The underside of a 26 g toy quadcopter's body holds battery, circuit board and camera. Take z = 0 on the joint with the cover, y towards the tail and the floor at z = -12.7 mm. The cell, 5 x 20 x 27 mm, lies flat from y = -14.7 to 12.3, with 1.3 mm of foam between it and the board, and may be reached only with a tool. The board's underside is at z = -2.7, with 1.5 mm holes at x = ±13.2, y = ±6.8. The camera's 7 mm square holder is centred on z = 0 from y = -18.2 to -15.7, its 6 mm barrel forward. On each diagonal, 22 mm out, two 1.2 mm hubs bored 2.75 and 2.85 mm meet at z = 0, where a round 6.6 mm arm leaves; each passes 5 N. A 1.2 x 7 mm screw rises through them into the cover. Two 0.5 mm motor leads come in beneath each arm at z = -4.6, and the board's lamps shine out through the rim at x = ±7.55. Switch and charging socket face +x. We need 50,000 a year.

The cell fixes the depth. Its top must lie at z = -4, so I drop a belly to z = -9.7 below a floor at -5.9, which leaves 3 mm above the ground. There is no hatch, so a screwdriver is the only way in. Moulded stops stand 0.3 mm clear of the cell and have ramps to lead it in.

PP is light and survives knocks at 0.8 mm, or 0.7 mm in the belly. At each corner a 4.2 mm tower ends at z = -1.2 under the hubs, and a hollow 2.8 mm spigot goes on through them: tight in one, free in the other. The screw's head sits in a counterbore beneath.

Two ribs grip the camera's holder with 0.05 mm of squeeze and also stop the cell's front end. Two pegs locate the board and two pillars take its screws. Every side opening runs out to the rim, so the injection mould opens without slides.

The model, in FreeCAD:

```python
"""Lower shell."""

import math

import FreeCAD as App
import Part
from FreeCAD import Vector

DRAFT = 1
LEAN = math.tan(math.radians(DRAFT))
LEAD_IN = 0.3
ROOT_R = 0.3  # at the roots of towers
PLAY = 0.2  # between pieces that must pass each other
CRUSH = 0.05  # across a seat that grips; ground core pins and inserts hold such seats to 0.02
RIB = 0.7
CORNERS = {"front left": -45, "rear left": 45, "rear right": 135, "front right": 225}
BOSS_R = 22  # centre to a shell screw
WALL, LOWER_WALL, BELLY_WALL = 0.9, 0.8, 0.7
BODY_R = 19.6
FLANK = 17.4  # centre to the flat sides
DOME_R = 23
FLOOR, FLOOR_EDGE = -5.9, 1.2  # underside of the body, and the radius round it
FLOOR_TOP = FLOOR + LOWER_WALL
LOBE_R = 5
LOBE_REACH = 8
NOSE_STEPS = ((9.8, 20.3), (8, 21.5))  # lens surround: diameter, and reach from the centre
NOSE_BORE, NOSE_EDGE = 6.2, 0.25
LAMP_X, LAMP_W, LAMP_H, LAMP_CORNER = 7.55, 2.5, 1.5, 0.4  # lamp notches
PORT_W = 5
PORT_BOTTOM = -4.3
TOWER_D, SPIGOT_D = 4.2, 2.8  # tower in the lower shell; its hollow spigot locates both halves of an arm
CRADLE_IN = 2.7
CRADLE_LEAD = 0.5
MOUNT_X, MOUNT_Y = 13.2, 6.8  # the board's four mounts
SCREW_MOUNTS = ((MOUNT_X, -MOUNT_Y), (-MOUNT_X, MOUNT_Y))  # a screw goes down through the board
PEG_MOUNTS = ((MOUNT_X, MOUNT_Y), (-MOUNT_X, -MOUNT_Y))  # pegs locate it
MOUNT_D, MOUNT_PEG_D, MOUNT_PEG_H = 2.9, 1.3, 1.8
BELLY_W, BELLY_L, BELLY_CORNER, BELLY_BOTTOM, BELLY_EDGE = 23.2, 33.6, 3.5, -9.7, 0.9
RECESS_W, RECESS_DEPTH = 11, 0.7  # under the lens
CELL_PLAY = 0.3  # between the cell and its stops
SIDE_STOP_PITCH, END_STOP_PITCH, STOP_RAMP = 14, 11, 1.5
PILOT_D, CLEAR_D, COUNTERBORE_D = 0.95, 1.4, 2.6
TUBE_D = 6.6
HUB_H = 1.2
SCREW_SEAT = -HUB_H - WALL
CHANNEL_W = 1.4
FLIGHT_Z = -2.7
CELL_W = 20
CELL_L = 25
CELL_HEAD = 2
CELL_Y = -2.2
CELL_Z = BELLY_BOTTOM + BELLY_WALL
CELL_END = CELL_Y + CELL_L / 2 + CELL_HEAD
HOLDER_W, HOLDER_FRONT, HOLDER_BACK = 7, -18.2, -15.7
ORIGIN, UP = Vector(0, 0, 0), Vector(0, 0, 1)


def corners(shape, radius):
    """Four copies of a shape on the diagonals, their x pointing outward."""
    outward = shape.translated(Vector(radius, 0, 0))
    return [outward.rotated(ORIGIN, UP, angle) for angle in CORNERS.values()]


def copies(shape, places):
    """Copies of a shape at some places (x, y)."""
    return [shape.translated(Vector(x, y, 0)) for x, y in places]


def pin(d, z0, z1, draft=DRAFT):
    """A drafted round pin, d across at z0, that narrows toward z1."""
    height = abs(z1 - z0)
    tip_r = d / 2 - height * math.tan(math.radians(draft))
    return Part.makeCone(d / 2, tip_r, height, Vector(0, 0, z0), Vector(0, 0, math.copysign(1, z1 - z0)))


def tower(d, z0, z1, draft=DRAFT):
    """A drafted pin that rises from a floor at z0, with a fillet at its root."""
    foot = Part.makeCylinder(d / 2 + 2 * ROOT_R, ROOT_R, Vector(0, 0, z0 - ROOT_R))
    solid = pin(d, z0, z1, draft).fuse(foot)
    root = [
        e for e in solid.Edges
        if isinstance(e.Curve, Part.Circle)
        and abs(e.CenterOfMass.z - z0) < 0.01
        and abs(e.Curve.Radius - d / 2) < 0.01
    ]
    return solid.makeFillet(ROOT_R, root)


def block(length, width, z0, z1, draft=DRAFT):
    """A drafted block, length x width at z0, that narrows toward z1."""
    outlines = []
    for z, inset in ((z0, 0), (z1, abs(z1 - z0) * math.tan(math.radians(draft)))):
        x, y = length / 2 - inset, width / 2 - inset
        outlines.append(Part.makePolygon([
            Vector(x, y, z), Vector(-x, y, z), Vector(-x, -y, z), Vector(x, -y, z), Vector(x, y, z),
        ]))
    return Part.makeLoft(outlines, True, True)


def peg(d, z0, z1):
    """A straight peg that stands on z0, with a lead-in at its tip."""
    solid = Part.makeCylinder(d / 2, z1 - z0, Vector(0, 0, z0))
    return solid.makeChamfer(LEAD_IN, [e for e in solid.Edges if e.CenterOfMass.z > z1 - 0.01])


def socket_hole(d, z0, z1, lead=LEAD_IN):
    """The room of a straight hole from z0 to z1, with a lead-in at z0."""
    outline = Part.makePolygon([
        Vector(0, 0, z0),
        Vector(d / 2 + lead / 2, 0, z0),
        Vector(d / 2, 0, z0 + math.copysign(lead, z1 - z0)),
        Vector(d / 2, 0, z1),
        Vector(0, 0, z1),
        Vector(0, 0, z0),
    ])
    return Part.Face(outline).revolve(ORIGIN, UP, 360)


def rod(d, x0, x1):
    """A round bar along x, on the seam."""
    return Part.makeCylinder(d / 2, x1 - x0, Vector(x0, 0, 0), Vector(1, 0, 0))


def tub_section(half_width, inset):
    """Half the section of the lower shell, from its axis out."""
    r, z, edge = half_width - inset, FLOOR + inset, FLOOR_EDGE - inset
    corner = Vector(r + z * LEAN, 0, z)
    reach = edge * math.tan(math.radians(45 - DRAFT / 2))  # from the corner to the ends of its arc
    start = corner - Vector(reach, 0, 0)
    end = corner + Vector(LEAN, 0, 1).normalize() * reach
    centre = start + Vector(0, 0, edge)
    middle = centre + (corner - centre).normalize() * edge
    lines = Part.makePolygon([end, Vector(r, 0, 0), Vector(0, 0, 0), Vector(0, 0, z), start])
    return Part.Face(Part.Wire(lines.Edges + [Part.Arc(start, middle, end).toShape()]))


def lobe(section):
    """A corner boss: round at its outer end, with straight sides that run into the body."""
    half = section.rotated(ORIGIN, UP, -90)
    end = half.revolve(ORIGIN, UP, 180)
    side = half.extrude(Vector(-LOBE_REACH, 0, 0))
    return end.fuse([side, side.mirror(ORIGIN, Vector(0, 1, 0))]).removeSplitter()


def lens_surround():
    steps = []
    for d, reach in NOSE_STEPS:
        step = Part.makeCylinder(d / 2, reach - FLANK, Vector(0, -FLANK, 0), Vector(0, -1, 0))
        steps.append(step.makeFillet(NOSE_EDGE, [e for e in step.Edges if e.CenterOfMass.y < -reach + 0.01]))
    below = Part.makeBox(2 * DOME_R, DOME_R, DOME_R, Vector(-DOME_R, -DOME_R, -DOME_R))
    return steps[0].fuse(steps[1]).removeSplitter().common(below)


def lens_bore():
    return Part.makeCylinder(NOSE_BORE / 2, NOSE_BORE, Vector(0, -FLANK, 0), Vector(0, -1, 0))


def rounded_rectangle(length, width, corner, z):
    """The outline of a rectangle with round corners, at height z."""
    x, y = length / 2 - corner, width / 2 - corner
    centres = ((x, y), (-x, y), (-x, -y), (x, -y))
    arcs = [
        Part.makeCircle(corner, Vector(cx, cy, z), UP, 90 * i, 90 * (i + 1))
        for i, (cx, cy) in enumerate(centres)
    ]
    edges = []
    for arc, following in zip(arcs, arcs[1:] + arcs[:1]):
        edges += [arc, Part.makeLine(arc.Vertexes[-1].Point, following.Vertexes[0].Point)]
    return Part.Wire(edges)


def belly(inset):
    """The cell's pocket, with a recess in its front; with an inset, the room inside it."""
    width, length, corner = BELLY_W - 2 * inset, BELLY_L - 2 * inset, BELLY_CORNER - inset
    bottom = BELLY_BOTTOM + inset
    lean = (FLOOR_TOP - bottom) * LEAN
    body = Part.makeLoft([
        rounded_rectangle(width, length, corner, FLOOR_TOP),
        rounded_rectangle(width - 2 * lean, length - 2 * lean, corner - lean, bottom),
    ], True, True)
    body = body.makeFillet(BELLY_EDGE - inset, [e for e in body.Edges if e.CenterOfMass.z < bottom + 0.01])
    recess = block(RECESS_W + 2 * inset, 2 * (RECESS_DEPTH + inset), FLOOR_TOP, BELLY_BOTTOM, -DRAFT)
    return body.cut(recess.translated(Vector(0, -BELLY_L / 2, 0)))


def lower_body(inset=0):
    """The tub with its flanks, bosses and belly; with an inset, the room inside it."""
    body = tub_section(BODY_R, inset).revolve(ORIGIN, UP, 360)
    flank = tub_section(FLANK, inset).translated(Vector(0, -DOME_R, 0)).extrude(Vector(0, 2 * DOME_R, 0))
    body = body.common(flank.fuse(flank.mirror(ORIGIN, Vector(1, 0, 0))).removeSplitter())
    body = body.fuse(corners(lobe(tub_section(LOBE_R, inset)), BOSS_R)).removeSplitter()
    return body.fuse(belly(inset * BELLY_WALL / LOWER_WALL)).removeSplitter()


def counterbores():
    """The room for the heads of the four shell screws."""
    return corners(pin(COUNTERBORE_D, SCREW_SEAT, FLOOR, -DRAFT / 2), BOSS_R)


def lamp_notches():
    notch = block(LAMP_W, LOBE_R, 0, -LAMP_H)
    notch = notch.makeFillet(LAMP_CORNER, [
        e for e in notch.Edges
        if e.CenterOfMass.z < -LAMP_H + 0.01 and abs(e.CenterOfMass.x) > LAMP_W / 4
    ])
    return copies(notch, [(x, y) for x in (-LAMP_X, LAMP_X) for y in (-FLANK, FLANK)])


def cradle():
    """Two ribs that grip the camera's holder at its corners and stop it from behind. Lower down they stop the cell."""
    width, length, depth = HOLDER_W / 2 + RIB - CRADLE_IN, BODY_R + HOLDER_BACK + RIB, HOLDER_BACK - HOLDER_FRONT
    x, y = CRADLE_IN + width / 2, length / 2 - BODY_R
    ribs = Part.makeCompound(copies(block(width, length, 0, BELLY_BOTTOM, -DRAFT / 2), ((-x, y), (x, y))))
    ribs = ribs.common(lower_body(LOWER_WALL / 2))
    seat_w, seat_l, seat_h = HOLDER_W - CRUSH, depth - CRUSH, HOLDER_W / 2
    seat = Part.makeBox(seat_w, seat_l, seat_h, Vector(-seat_w / 2, -seat_l / 2, -seat_h))
    lead = block(seat_w, seat_l, -CRADLE_LEAD, 0, -20)
    middle = Vector(0, HOLDER_BACK - depth / 2, 0)
    return ribs.cut(seat.translated(middle)).cut(lead.translated(middle))


def cell_stop(face, wall):
    """A rib from x = face out to the belly's wall, with a ramp that leads the cell in."""
    length = wall - BELLY_WALL / 2 - face
    rib = block(length, WALL, CELL_Z, FLOOR_TOP, DRAFT / 2).translated(Vector(face + length / 2, 0, 0))
    ramp = Part.makePolygon([
        Vector(face, -WALL, FLOOR_TOP - STOP_RAMP),
        Vector(face + min(length - BELLY_WALL / 2, STOP_RAMP), -WALL, FLOOR_TOP),
        Vector(face, -WALL, FLOOR_TOP),
        Vector(face, -WALL, FLOOR_TOP - STOP_RAMP),
    ])
    return rib.cut(Part.Face(ramp).extrude(Vector(0, 2 * WALL, 0)))


shell = lower_body().fuse(lens_surround()).removeSplitter()
shell = shell.cut(lower_body(LOWER_WALL))
shell = shell.fuse(cradle()).removeSplitter()
shell = shell.cut(lens_bore())
shell = shell.cut(corners(rod(TUBE_D, 1, 2 * LOBE_R), BOSS_R))
# ways for the motor leads
shell = shell.cut(corners(block(4 * WALL, CHANNEL_W, FLOOR_TOP, 0, -DRAFT), BOSS_R + LOBE_R))
shell = shell.cut(lamp_notches())
shell = shell.cut(block(3 * WALL, PORT_W, 0, PORT_BOTTOM).translated(Vector(FLANK, 0, 0)))

shell = shell.fuse(corners(tower(TOWER_D, FLOOR_TOP, -HUB_H, DRAFT / 2), BOSS_R)).removeSplitter()
shell = shell.fuse(corners(peg(SPIGOT_D, -HUB_H, HUB_H - PLAY), BOSS_R)).removeSplitter()
shell = shell.cut(corners(Part.makeCylinder(CLEAR_D / 2, -2 * FLOOR, Vector(0, 0, FLOOR)), BOSS_R))

shell = shell.fuse(copies(tower(MOUNT_D, FLOOR_TOP, FLIGHT_Z), SCREW_MOUNTS)).removeSplitter()
shell = shell.cut(copies(socket_hole(PILOT_D, FLIGHT_Z, FLOOR), SCREW_MOUNTS))
shell = shell.fuse(copies(tower(MOUNT_PEG_D + RIB, FLOOR_TOP, FLIGHT_Z), PEG_MOUNTS)).removeSplitter()
shell = shell.fuse(copies(peg(MOUNT_PEG_D, FLIGHT_Z, FLIGHT_Z + MOUNT_PEG_H), PEG_MOUNTS)).removeSplitter()

side_stop = cell_stop(CELL_W / 2 + CELL_PLAY, BELLY_W / 2)
side_places = ((0, -SIDE_STOP_PITCH / 2), (0, SIDE_STOP_PITCH / 2))
shell = shell.fuse(
    copies(side_stop, side_places) + copies(side_stop.rotated(ORIGIN, UP, 180), side_places)
).removeSplitter()
end_stop = cell_stop(CELL_END + CELL_PLAY, BELLY_L / 2).rotated(ORIGIN, UP, 90)
shell = shell.fuse(copies(end_stop, ((-END_STOP_PITCH / 2, 0), (END_STOP_PITCH / 2, 0)))).removeSplitter()
shell = shell.cut(counterbores())

result = shell.removeSplitter()
Part.show(result)
```
